- Sits between the round leg of a folding support and a flat steel washer. The leg turns and the washer stands still, and their friction must hold the support at any angle.
- Leg: 27 mm tube, cross-drilled for the sleeve.
- Sleeve: 12 mm steel, on the pivot axis.
- Washers: stainless steel, the smaller one 24 mm across.
- Springs press the stack with 1.1 kN.
- Two legs with two of these parts each share the work. Together they must hold 2.7 N m, even when oily.
- Rain, grit and salt; no lubrication planned.
- 32,000 a year.

One side has to fit a round tube and the other a flat washer, and the part should slide on steel without grease. That points to an injection moulding in PA6.

The flat face is 24 mm across, as large as the smaller washer, with a 12.3 mm bore round the sleeve. Its 334 mm² carry 1.1 kN at 3.3 MPa.

The mean rubbing radius is about 9.4 mm. At an assumed friction of 0.17, four faces give 4 × 1,100 N × 0.17 × 9.4 mm = 7.0 N m. If oil halves that, 3.5 N m is left, still above 2.7 N m. The friction needs a test.

The other side is hollowed to the tube's 13.5 mm radius. It is 2.5 mm thick at the crown, and its horns rise to 5 mm and embrace the tube, so the saddle turns with the leg and rubs only on the washer. The mould parts at the flat face, with 1° of draft.

CAD program (CadQuery, mm):

```python
"""Saddle. Gives the round leg a flat friction face."""

import math

import cadquery as cq

PLAY = 0.3
DRAFT = 1
TUBE_D = 27
SLEEVE_D = 12
SADDLE_D, SADDLE_T, SADDLE_H = 24, 2.5, 5

outer_r = SADDLE_D / 2
inner_r = (SLEEVE_D + PLAY) / 2
slope = SADDLE_H * math.tan(math.radians(DRAFT))

# Ring, both walls drafted from the bottom face
saddle = (
    cq.Workplane("XZ")
    .polyline(
        [
            (inner_r, 0),
            (outer_r, 0),
            (outer_r - slope, SADDLE_H),
            (inner_r + slope, SADDLE_H),
        ]
    )
    .close()
    .revolve(360, (0, 0, 0), (0, 1, 0))
)

# Seat for the round leg
tube = (
    cq.Workplane("YZ")
    .center(0, SADDLE_T + TUBE_D / 2)
    .circle(TUBE_D / 2)
    .extrude(SADDLE_D, both=True)
)

result = saddle.cut(tube)
```
